The two halves of a drone's motor pod must be sealed round the speed controller inside. Seen from above, with x outward from the motor's axis, their rims run from x = −233 to 73 mm and are 76 mm wide, with 11 mm corners and a 5.2 mm wide face. Stops hold the faces 2 mm apart. A 50 mm arm tube lies in the joint from the inner end inward, with an O-ring round it at x = −158 mm; the seal must join that ring on both sides. Screws stand at y = ±41 mm, at x = −214, −168 and 30 mm. Beside the four inner ones, at y = ±45.1 mm, metal heels 7 mm long must meet; round the outer two are 9 mm stop collars. Hosing is frequent, and pods are reopened for repair. The year's need is 20,000.

The faces are flat and kept apart by stops, so a flat gasket of closed-cell foam will do, cut on a steel-rule die. Cut 3 mm thick and held at 2 mm, it is squeezed by a third, which evens out the waviness of cast rims at low screw force.

It follows the rim's full 5.2 mm width. The tube interrupts it at the inner end, so the real seal turns inward at x = −158 mm: two tongues, 4.4 mm wide, end 1 mm from the tube's side, where they press on the O-ring.

Foam under the heels would keep the metal from meeting. The gasket's four inner ears are therefore forked, with slots 8 mm wide that open outward round screw and heel. At the outer screws, shallow notches go round the collars. The ears also locate the gasket while the pod is closed.

Slots just as wide as the heels are long, and notches just as large as the collars, would leave no room for the die's scatter or for the foam's bulge under squeeze, so foam could be caught between the metal faces. The slots are therefore 1 mm wider than the heels are long, and the notches 10 mm across, which gives 0.5 mm all round and still leaves 3.2 mm of foam beside the collars. The ears keep prongs 2 mm wide, which only locate the gasket and needn't seal.

The model, in build123d:

```python
"""Pod gasket. Two tongues close on the tube's O-ring; the four inner ears fork round screw and heel."""

from build123d import *

def both_sides(xs, y):
    return [(x, side * y) for x in xs for side in (1, -1)]


GASKET_FREE = 3
TUBE_D = 50
POD_FROM = -230
POD_TO = 70
POD_HALF = 35
POD_WALL = 2.2
POD_EDGE = 8
POD_RIM = 3
TUBE_SEAL_X = -158
SADDLE_SCREW_XS = (-214, -168)
POD_SCREWS = both_sides((*SADDLE_SCREW_XS, 30), 41)
POD_COLLAR_D = 9
POD_HEEL, POD_HEELS = (7, 2.4), both_sides(SADDLE_SCREW_XS, 45.1)
FOAM_ROOM = 0.5  # Beside heels and collars, for the die's scatter and the foam's bulge
CUT = Mode.SUBTRACT


def disc(d, at=(0, 0)):
    with BuildSketch() as sketch:
        with Locations(at):
            Circle(d / 2)
    return sketch.sketch


def tile(length, width, corner=0, at=(0, 0), turn=0):
    with BuildSketch() as sketch:
        with Locations(at):
            if corner:
                RectangleRounded(length, width, corner, rotation=turn)
            else:
                Rectangle(length, width, rotation=turn)
    return sketch.sketch


def ear(spot, d, reach):
    """A screw's ear on a side wall: round outside, running toward y = 0."""
    x, y = spot
    return tile(d, d + reach, d / 2 - 0.5, (x, y - reach / 2 * (1 if y > 0 else -1)))


def pod_rim(inset=0):
    grow = POD_RIM - inset
    return tile(POD_TO - POD_FROM + 2 * grow, 2 * (POD_HALF + grow), POD_EDGE + grow, ((POD_FROM + POD_TO) / 2, 0))


with BuildPart() as gasket:
    with BuildSketch():
        add([pod_rim(), *[ear(spot, 12, 8) for spot in POD_SCREWS[:-2]]])
        add(pod_rim(POD_RIM + POD_WALL), mode=CUT)
        add(tile(4.4, 2 * POD_HALF, 0, (TUBE_SEAL_X, 0)))
        add([tile(20, TUBE_D + 1, 0, (POD_FROM, 0)), tile(20, TUBE_D + 2, 0, (TUBE_SEAL_X, 0))], mode=CUT)
        add([tile(POD_HEEL[0] + 2 * FOAM_ROOM, 14, 3, spot) for spot in POD_HEELS]
            + [disc(POD_COLLAR_D + 2 * FOAM_ROOM, spot) for spot in POD_SCREWS[-2:]], mode=CUT)
    extrude(amount=GASKET_FREE)

result = gasket.part
```
